- Rear pillar of the drive housing under a wafer robot. It joins base plate and top plate, and holds one edge of the deck that carries the turn drive.
- Datum: the base plate's upper face, and the pillar's middle.
- Top plate: underside at 410 mm. M5 screws enter from both plates at ±45.5 mm, 7.5 mm inside the outer face.
- Deck: 15 mm thick, its middle at 113.5 mm. Its edge has M5 threads at ±52 mm, and 4 mm dowels at ±39 mm that stand out 12 mm and set its height.
- A sheet shell lies flat on the outer face, on M4 screws at ±53.5 mm, 8 mm from each end.
- Room: 15 mm from deck edge to shell, 130 mm wide.
- Load: the turn drive's peak of 68 N m, shared with a front pillar 217 mm away.
- Room air; 150 a year.

The pillar must set the distance between two plates, hold the deck at its height and leave a flat face for the shell.

- **Milled 6061 plate, anodised, 125 x 15 x 410 mm.** The 15 mm fills the space between deck and shell, and leaves 5 mm of metal on each side of the M5 end threads.
- **Wide side along the load.** The torque pushes each pillar with 68 / 0.217 = 313 N. Over the 296.5 mm from deck to top plate that makes 93 N m, under 4 MPa even across the screw holes.
- **One round dowel hole, one slot.** Both fix the height. The slot gives 0.6 mm along the width, so the dowels' spacing can't jam the joint.
- **Relieved dowel holes.** The outer half is opened to 6 mm, so only 7.5 mm needs a close fit.
- **Deck screws sunk 5.5 mm.** Their 5 mm heads stay below the face on which the shell lies.
- **Cover threads go right through.** They pass 3.5 mm beside the end threads.

The model, in OpenSCAD:

```openscad
// Rear upright. Stands on z = 0 with its outer face toward -y.

$fn = 96;
eps = 0.01;

PITCH = [[2.5, 0.45], [3, 0.5], [4, 0.7], [5, 0.8], [6, 1], [8, 1.25], [10, 1.5]];
CLEAR = [[2.5, 2.9], [3, 3.4], [4, 4.5], [5, 5.5], [6, 6.6], [8, 9]];
COUNTERBORE = [[3, 6], [4, 8], [5, 9.5], [6, 11], [8, 14]];
DOWEL = 4;
DOWEL_SLOT = 0.6;
PRESS = 0.02;  // over a dowel's diameter, so that the upright slips onto it
BODY_H = 430;
BASE_RIM = 7;
TOP_RIM = 9;
REBATE = 2;  // round both end plates; it backs the covers' edges
BASE_T = BASE_RIM + REBATE;
TOP_T = TOP_RIM + REBATE;
TOP_Z = BODY_H - TOP_T;
UPRIGHT_W = 125;
UPRIGHT_T = 15;
UPRIGHT_H = TOP_Z - BASE_T;
UPRIGHT_SCREW_X = 45.5;
COVER_SCREW_X = 53.5;
COVER_SCREW_EDGE = 8;
DOWEL_RELIEF = [6, 7.5];
DECK_Z = 130;
DECK_T = 15;
DECK_SCREW_X = 52;
DECK_DOWEL_X = 39;

out = -UPRIGHT_T / 2;
deck = DECK_Z - DECK_T / 2 - BASE_T;
through = UPRIGHT_T + eps;

// Places on the upright's outer face; their y is up.
module facing(x, z) {
    translate([x, out, z]) rotate([90, 0, 0]) children();
}

module drill(d, depth) {
    translate([0, 0, -depth]) cylinder(d = d, h = depth + eps);
}

// A blind thread, and its core hole two pitches deeper.
module tap(m, depth) {
    drill(m, depth);
    drill(m - lookup(m, PITCH), depth + 2 * lookup(m, PITCH));
}

module counterbore(m, sink, depth) {
    drill(lookup(m, COUNTERBORE), sink);
    drill(lookup(m, CLEAR), depth);
}

module dowel_slot(d, depth) {
    hull()
        for (side = [-1, 1])
            translate([side * DOWEL_SLOT / 2, 0, 0]) drill(d + PRESS, depth);
}

difference() {
    translate([-UPRIGHT_W / 2, -UPRIGHT_T / 2, 0])
        cube([UPRIGHT_W, UPRIGHT_T, UPRIGHT_H]);

    for (side = [-1, 1]) {
        translate([side * UPRIGHT_SCREW_X, 0, UPRIGHT_H]) tap(5, 15);
        translate([side * UPRIGHT_SCREW_X, 0, 0]) rotate([180, 0, 0]) tap(5, 15);

        for (z = [BASE_T + COVER_SCREW_EDGE, TOP_Z - COVER_SCREW_EDGE])
            facing(side * COVER_SCREW_X, z - BASE_T) drill(4, through);

        facing(side * DECK_SCREW_X, deck) counterbore(5, lookup(5, CLEAR), through);
    }

    facing(-DECK_DOWEL_X, deck) drill(DOWEL + PRESS, through);
    facing(DECK_DOWEL_X, deck) dowel_slot(DOWEL, through);
    for (side = [-1, 1])  // only the inner half guides the dowel
        facing(side * DECK_DOWEL_X, deck) drill(DOWEL_RELIEF[0], DOWEL_RELIEF[1]);
}
```
